This small shaft carries the drive for a robot's tool axis through its hollow wrist pivot: a belt pulley outside, a mitre gear inside.

Positions from the wrist centre, outward:
- mitre gear, 12 mm bore, 14 to 30 mm, 4 mm key, with a 0.5 mm shim behind it that sets the mesh;
- ball bearings 15 × 32 × 9 at 32–41 and 88–97 mm;
- pulley, 14 mm bore, 101 to 123 mm, 5 mm key, belt centred on 108 mm.

The shaft goes in from the inner end with its outer end first, and a circlip then holds it at the outer bearing. The gear pushes outward.

Peak torque is 3.6 N m at about 3300 rpm, reversing all day. Allow 300 N of belt pull. Grease at the gear, dry at the pulley. 300 a year.

The outer end has to pass through both bearings, so the diameters fall from a collar toward the pulley: 19, 15, then 14 mm. The 19 mm collar, only 1.5 mm wide, lies between shim and inner bearing. It takes the gear's thrust, and a DIN 471 groove at 97 mm holds the other end.

I turn it from 42CrMo4, which suits a slim, keyed shaft under reversing load, and mill the keyseats.

The weakest place in torsion is the 12 mm gear seat, where the keyseat is 2.5 mm deep. Taken as a 9.5 mm round, it sees 16 × 3600 / (π × 9.5³) ≈ 21 MPa.

The belt pulls 15.5 mm outside the middle of the outer bearing. At the circlip groove, 14.3 mm across, that bends the shaft by at most 300 × 15.5 / 287 ≈ 16 MPa. A centre hole in the outer end supports it for turning.

The part in build123d (millimetres):

```python
"""Cross shaft."""

from collections import namedtuple
from build123d import *

WAYS = {"+X": (1, 0, 0), "-X": (-1, 0, 0), "+Y": (0, 1, 0), "-Y": (0, -1, 0), "+Z": (0, 0, 1), "-Z": (0, 0, -1)}
CENTRE_HOLE = (4, 3.5)  # across and deep
LEAD = 0.6  # lead-in chamfer of seats, spigots and shaft ends
Round = namedtuple("Round", "outside inside", defaults=((),))  # a turned piece: (radius, z) from its lower end to its upper


def on(way, at=(0, 0, 0)):
    return Plane(at, (0, 1, 0) if way[1] == "X" else (1, 0, 0), WAYS[way])


def space(axis, height, spots):
    """Points at that height along the axis; spots are (y, z), (x, z) or (x, y)."""
    return [{"X": (height, u, v), "Y": (u, height, v), "Z": (u, v, height)}[axis] for u, v in spots]


def box(u0, u1, v0, v1, r=0):
    return [(u0, v0, r), (u1, v0, r), (u1, v1, r), (u0, v1, r)]


KEY_RISE = {4: 1.5, 5: 2, 6: 2.5, 8: 3}  # DIN 6885: how far a key stands out of its shaft
Bearing = namedtuple("Bearing", "bore od width")
B6002 = Bearing(15, 32, 9)
Clip = namedtuple("Clip", "shaft groove thickness width band lug hole gap")  # DIN 471
CLIP_15 = Clip(15, 14.3, 1, 1.1, 2.2, 3.6, 1.7, 3.3)
PULLEY_RIM = 1.5
Belt = namedtuple("Belt", "teeth width driven driver")
BELT_5 = Belt(116, 9, 30, 25)
WRIST_BELT_Y = 108
MITRE_BACK = 30
MITRE_BORE = 12
MITRE_KEY = 4
MITRE_FRONT = 14
SHIM = (MITRE_BORE, 18, 0.5)  # DIN 988, behind each gear, picked in steps of 0.1 to set the mesh
MITRE_SHOULDER = MITRE_BACK + SHIM[2]
INNER_BEARING = 32
OUTER_BEARING = 88
TRUNNION_END = OUTER_BEARING + B6002.width
PULLEY_START = WRIST_BELT_Y - BELT_5.width / 2 - 1 - PULLEY_RIM
CROSS_SHAFT = Round([(5.99 - LEAD, MITRE_FRONT), (5.99, MITRE_FRONT + LEAD), (5.99, MITRE_SHOULDER), (9.5, MITRE_SHOULDER), (9.5, INNER_BEARING), (7.5, INNER_BEARING), (7.5, PULLEY_START),
                     (6.99, PULLEY_START), (6.99, 123 - LEAD), (6.99 - LEAD, 123)], [(0, 123 - CENTRE_HOLE[1]), (CENTRE_HOLE[0] / 2, 123)])
CROSS_KEYS = [(MITRE_KEY, 22, 12, 6), (5, 112, 18, 7)]  # width, middle, length, the shaft's radius there


def outline(points, plane=Plane.XY):
    """A polygon; a third number rounds that corner."""
    area = sum(a[0] * b[1] - a[1] * b[0] for a, b in zip(points, [*points[1:], points[0]]))
    with BuildSketch(plane) as sketch:
        Polygon(*[p[:2] for p in (points if area > 0 else points[::-1])], align=None)
        for u, v, *r in points:
            if r and r[0]:
                fillet(sketch.vertices().sort_by_distance((u, v, 0))[0], r[0])
    return sketch.sketch


def turned(profile, axis="Z", centre=(0, 0), mode=Mode.ADD):
    """A profile of (radius, height) turned about a line along the axis."""
    plane = on("+" + axis, space(axis, 0, [centre])[0])
    revolve(outline(profile, Plane(plane.origin, plane.x_dir, -plane.y_dir)), Axis(plane.origin, plane.z_dir), mode=mode)


def lathe(piece):
    """A turned piece from its outside and its bore."""
    low, high = piece.outside[0][1], piece.outside[-1][1]
    blind = [(0, low)] if piece.inside and piece.inside[0][0] == 0 else []
    turned([*piece.outside, *(piece.inside[::-1] or [(0, high), (0, low)]), *blind])


def key(width, length, middle, radius, mode=Mode.ADD):
    """A round-ended parallel key on the +x side of a shaft, or its seat."""
    with BuildSketch(Plane.YZ.offset(radius + KEY_RISE[width] - min(width, 7))) as sketch:
        with Locations((0, middle)):
            SlotOverall(length, width, rotation=90)
    extrude(sketch.sketch, min(width, 7), mode=mode)


def groove(clip, start):
    turned(box(clip.groove / 2, clip.shaft / 2 + 1, start, start + clip.width), mode=Mode.SUBTRACT)


with BuildPart() as shaft:
    lathe(CROSS_SHAFT)
    groove(CLIP_15, TRUNNION_END)
    for width, middle, length, radius in CROSS_KEYS:
        key(width, length, middle, radius, Mode.SUBTRACT)

result = shaft.part
```
